The frame carries a robot's tray hinge and tilt motor on the base plate. The datum is on the plate, below the hinge and midway between the tray's two arms; x runs toward the robot's middle.

- Hinge pin, 8 mm: x 0, z 55. Stop pin, 8 mm: x 25.1, z 48.3.
- Arms with their bushes: 70 mm across the outside.
- Motor, on the rear side, with a 1 mm shim before the cheek: shaft at x 112, z 48; 25 mm pilot, 2.5 mm long; four M4 threads on a 32 mm circle, screwed from inside.
- Crank's front bush: in a separate plate, adjustable by 1 mm, on two M4 screws 15 mm either side of the shaft.
- Level sensor, on the front: x 50, z 50; two M2 screws 17 mm apart.
- Plate nuts, M5: x 16 and 131, 19 mm either side of the middle.

Room: x -21 to 155, z to 75, except for a hexagonal pillar, 7 mm across flats, at x -17, 21 mm behind the middle. A stalled drive can load the hinge with 1,000 N, in a line 9 mm in front of the middle. 3,000 a year.

Hinge, stop and motor must keep their distances under load, so one piece holds them all: a U of 2 mm DC01, laser-cut, bent and zinc-plated. It is 71 mm wide inside, which leaves 0.5 mm beside each arm, 153 long and 65.5 high.

The pins' holes are reamed in line through both cheeks after bending, so bending errors don't tilt the hinge. The cheeks' middles are 73 mm apart, so at 1,000 N the front one takes 1,000 x (36.5 + 9) / 73 = 623 N. The pin's lead-in takes 0.35 mm of its hole, which leaves 8 x 1.65 mm to bear, or 47 MPa.

The rear cheek has the motor's pilot hole and its four screw holes. The shim keeps the pilot 0.5 mm below the cheek's inner face, clear of the screws' heads. The front cheek has 8.2 mm holes opposite them, through which a driver reaches the screws. The crank's bush passes a 12 mm hole there, so its plate can shift by 1 mm and find the shaft's line before it is clamped.

The sensor looks through a 7.5 mm window. Four M5 screws hold the floor.

The part in FreeCAD (millimetres):

```python
"""Tilt frame. About the arms' middle plane, y = 0; the motor bolts to its rear cheek, at -y.

The brief's datum lies at x 154, z 22 here, and the brief's x runs the other way.
"""

import math
import FreeCAD as App
import Part
from FreeCAD import Vector

HINGE = (154, 77)  # x, z
ARM_Y = 102
STOP_R = 26
STOP_ANGLE = 195
MAGNET_AT = (104, 72)
MOTOR_AT = (42, 70)
PIN_D = 8
BUSH_D = 10
LEAD_IN = 0.35
BUSH_PLATE_SPAN = 30
BUSH_FLOAT = 1
SHEET, BEND_R, FORK_INSIDE = 2, 2, 71  # the sheet's thickness and inner bend radius; width inside the frame
FRAME_X, FRAME_TOP, FRAME_SCREW_X, FRAME_SCREW_SPAN = (12, 165), 87.5, (23, 138), 38
FRAME_WINDOW, FRAME_WINDOW_AT = (52, 22), (92, 46)
MOTOR_PCD = 32
PILOT_HOLE_D = 25.2
MOTOR_HOLE_D = 4.2
SENSOR_SPAN = 17
SENSOR_WINDOW_D = 7.5
SENSOR_TAP = 2
PLATE_Z = 19
PLATE_T = 3
PLATE_TOP = PLATE_Z + PLATE_T
CLEAR = {2: 2.4, 3: 3.4, 4: 4.5, 5: 5.5, 6: 6.6}  # clearance holes
CLINCH = {3: (4.2, 6.3, 1.5), 4: (5.4, 7.9, 2), 5: (6.4, 8.7, 2)}  # shank, body and height of the self-clinching nuts


def polar(r, angle, middle=(0, 0)):
    return middle[0] + r * math.cos(math.radians(angle)), middle[1] + r * math.sin(math.radians(angle))


STOP_AT = polar(STOP_R, STOP_ANGLE, HINGE)
MOTOR_SCREWS = [polar(MOTOR_PCD / 2, 45 + 90 * k, MOTOR_AT) for k in range(4)]
SENSOR_SCREWS = [(MAGNET_AT[0] + s * SENSOR_SPAN / 2, MAGNET_AT[1]) for s in (-1, 1)]
FRAME_SCREWS = [(x, ARM_Y + s * FRAME_SCREW_SPAN / 2) for x in FRAME_SCREW_X for s in (-1, 1)]
BUSH_SCREWS = [(MOTOR_AT[0] + s * BUSH_PLATE_SPAN / 2, MOTOR_AT[1]) for s in (-1, 1)]


def facing_front(y, x=0, z=0, turn=0):
    """Its z points to the front (+y), and its x lies at that angle above x."""
    return App.Placement(Vector(x, y, z), App.Rotation(Vector(1, 0, 0), -90) * App.Rotation(Vector(0, 0, 1), -turn))


def lead_in(d):
    """The countersink of a bore that runs down from z = 0."""
    r = d / 2 + LEAD_IN
    return Part.makeCone(0, r, r, Vector(0, 0, -r))


def trough(width, bottom, top, x0, x1, radius):
    """A block along x about y = 0, its two bottom edges rounded."""
    block = Part.makeBox(x1 - x0, width, top - bottom, Vector(x0, -width / 2, bottom))
    edges = [e for e in block.Edges if abs(e.CenterOfMass.z - bottom) < 0.01 and abs(e.CenterOfMass.y) > 1]
    return block.makeFillet(radius, edges)


def channel(inside, floor, top, x0, x1):
    """A steel U along x about y = 0, its top corners rounded."""
    outer = trough(inside + 2 * SHEET, floor, top, x0, x1, BEND_R + SHEET)
    inner = trough(inside, floor + SHEET, top + 10, x0 - 10, x1 + 10, BEND_R)
    u = outer.cut(inner)
    corners = [e for e in u.Edges if abs(e.CenterOfMass.z - top) < 0.01 and e.Length < SHEET + 0.01]
    return u.makeFillet(6, corners)


def bores(points, d, y0, y1):
    """Cylinders along y at these x, z."""
    return [Part.makeCylinder(d / 2, y1 - y0, Vector(x, y0, z), Vector(0, 1, 0)) for x, z in points]


frame = channel(FORK_INSIDE, PLATE_TOP, FRAME_TOP, *FRAME_X)
frame = frame.cut([Part.makeCylinder(CLEAR[5] / 2, SHEET + 2, Vector(x, y - ARM_Y, PLATE_TOP - 1)) for x, y in FRAME_SCREWS])

window = Part.makeBox(
    FRAME_WINDOW[0], 2 * FORK_INSIDE, FRAME_WINDOW[1],
    Vector(FRAME_WINDOW_AT[0] - FRAME_WINDOW[0] / 2, -FORK_INSIDE, FRAME_WINDOW_AT[1] - FRAME_WINDOW[1] / 2),
)
window = window.makeFillet(6, [e for e in window.Edges if abs(e.CenterOfMass.y) < 0.01])
frame = frame.cut(bores([HINGE, STOP_AT], PIN_D, -FORK_INSIDE, FORK_INSIDE) + [window])

# flange of a 42 mm planetary gear motor
frame = frame.cut(bores([MOTOR_AT], PILOT_HOLE_D, -FORK_INSIDE, 0) + bores(MOTOR_SCREWS, MOTOR_HOLE_D, -FORK_INSIDE, 0))

# the crank's bush and its plate's nuts, the driver's way to the motor's screws, and the level sensor
for points, d in (([MOTOR_AT], BUSH_D + 2 * BUSH_FLOAT), (BUSH_SCREWS, CLINCH[4][0]), (MOTOR_SCREWS, 8.2), ([MAGNET_AT], SENSOR_WINDOW_D), (SENSOR_SCREWS, SENSOR_TAP)):
    frame = frame.cut(bores(points, d, 0, FORK_INSIDE))

for p in (HINGE, STOP_AT):
    frame = frame.cut(lead_in(PIN_D).transformed(facing_front(FORK_INSIDE / 2 + SHEET, *p).toMatrix()))

result = frame
Part.show(result)
```
